Background: a solenoid coil plugs straight into a socket on a circuit board, by two of these contacts.
- Distances run from the coil's axis, in mm.
- The socket takes 0.6 square pins. Its mouth is at 14.5 and its bottom at 21.
- The inner end lies in a plastic slot, 1.4 wide and 0.6 high, that starts at 3.8.
- A fine copper wire is soldered on at 5.
- Plastic is then moulded round the contact as far as 11.1; it must not pull out when the socket is drawn off.
- Current: 216 mA for 25 ms, then 50 mA, at 24 V.
- 320,000 a year.

The socket fixes the section: strip 0.6 mm thick, blanked 0.6 mm wide, gives the square pin without forming. C260 brass blanks cleanly and conducts well. Tin over it takes the solder and protects the plug-in end. The current is no issue, since 0.216 A over 0.36 mm² is 0.6 A/mm².

The contact runs from 3.8 to 20 mm, so it enters the socket by 5.5 mm and stops 1 mm short of its bottom. Over the last 0.6 mm the tip narrows to 0.3 mm, which helps it find the mouth.

The root is 1.4 mm wide and fills the slot, which keeps the contact straight and gives the wire a broad place to be soldered. At 6.6 mm it narrows to the pin over 0.4 mm. These shoulders lie inside the moulding, so plastic in front of them holds the contact when the socket is pulled off.

CAD program (build123d, mm):

```python
"""Contact."""

from build123d import *

CONTACT = 0.6
CONTACT_ROOT = 1.4
CONTACT_FROM = 3.8
CONTACT_TO = 20

with BuildPart() as contact:
    with BuildSketch():
        root, tip = CONTACT_FROM + 2.8, CONTACT_TO - 0.6
        Polygon((CONTACT_FROM, 0), (CONTACT_FROM, CONTACT_ROOT / 2), (root, CONTACT_ROOT / 2), (root + 0.4, CONTACT / 2), (tip, CONTACT / 2), (CONTACT_TO, 0.15), (CONTACT_TO, 0), align=None)
        mirror(about=Plane.XZ)
    extrude(amount=CONTACT)

result = contact.part
```
